This cross member closes the head end of a sliding carriage on a patient table and takes the thrust of the backrest's actuator. Its ends meet two side plates whose inner faces are 304 mm apart. Two 8 mm inner plates, centred 68 mm either side of the middle, butt against its foot-side face over a height of 30 mm. Two 8 mm brackets, centred 20.5 mm either side of the middle, hang from it. Their actuator pin lies 105 mm toward the head and 167 mm below the member's axis. Full thrust is 6 kN, which twists the member with 1,175 N·m; normal use needs 2 kN. A tilt sensor with fixing holes 44 mm apart sits on the head-side face, 70 mm from the middle. 200 are needed a year.

Twist governs here, so the section must be closed. I take S235 box tube, 40 x 30 x 3, with the 30 mm side matching the inner plates. It is sawn square to 304 mm and welded between the side plates.

Each half takes 588 N·m at full thrust. The wall's middle line encloses about 980 mm², so shear is 588,000 / (2 × 980 × 3) = 100 MPa, and 33 MPa at the normal 2 kN. An angle or channel of this size would twist far more.

The sensor sits on two M4 threads, 48 and 92 mm from the middle. The first lies in the twisted stretch between bracket and inner plate and raises the stress locally, so a test at full thrust has to clear it. A 4 mm hole in the underside, at the middle, vents the tube during welding.

The model, in CadQuery:

```python
"""Tail tube: the cross member, along x from its middle; its head-side face looks to -y, its underside to -z."""

import cadquery as cq

SIDES = (-1, 1)  # either side of a middle
VENT = 4  # lets hot air out during welding
FLAT_TUBE = (40, 30, 3)
LEG_Y = 112
CHEEK_GAP = 80
CARRIAGE_WIDTH = 2 * LEG_Y + CHEEK_GAP
INCLINOMETER_Y, INCLINOMETER_HOLES = -70, 44


def corner(wall):
    return min(2 * wall, 6)


def box_section(size, length):
    width, height, wall = size
    outside = cq.Workplane("XY").box(length, width, height).edges("|X").fillet(corner(wall))
    inside = (
        cq.Workplane("XY")
        .box(length, width - 2 * wall, height - 2 * wall)
        .edges("|X")
        .fillet(corner(wall) - wall)
    )
    return outside.cut(inside)


width, height, wall = FLAT_TUBE

vent = cq.Workplane("XY", origin=(0, 0, -height / 2)).circle(VENT / 2).extrude(wall)

inclinometer_holes = (
    cq.Workplane("XZ", origin=(0, -width / 2, 0))
    .pushPoints([(INCLINOMETER_Y + end * INCLINOMETER_HOLES / 2, 0) for end in SIDES])
    .circle(4 / 2)
    .extrude(-wall)
)

result = box_section(FLAT_TUBE, CARRIAGE_WIDTH).cut(vent).cut(inclinometer_holes)
```
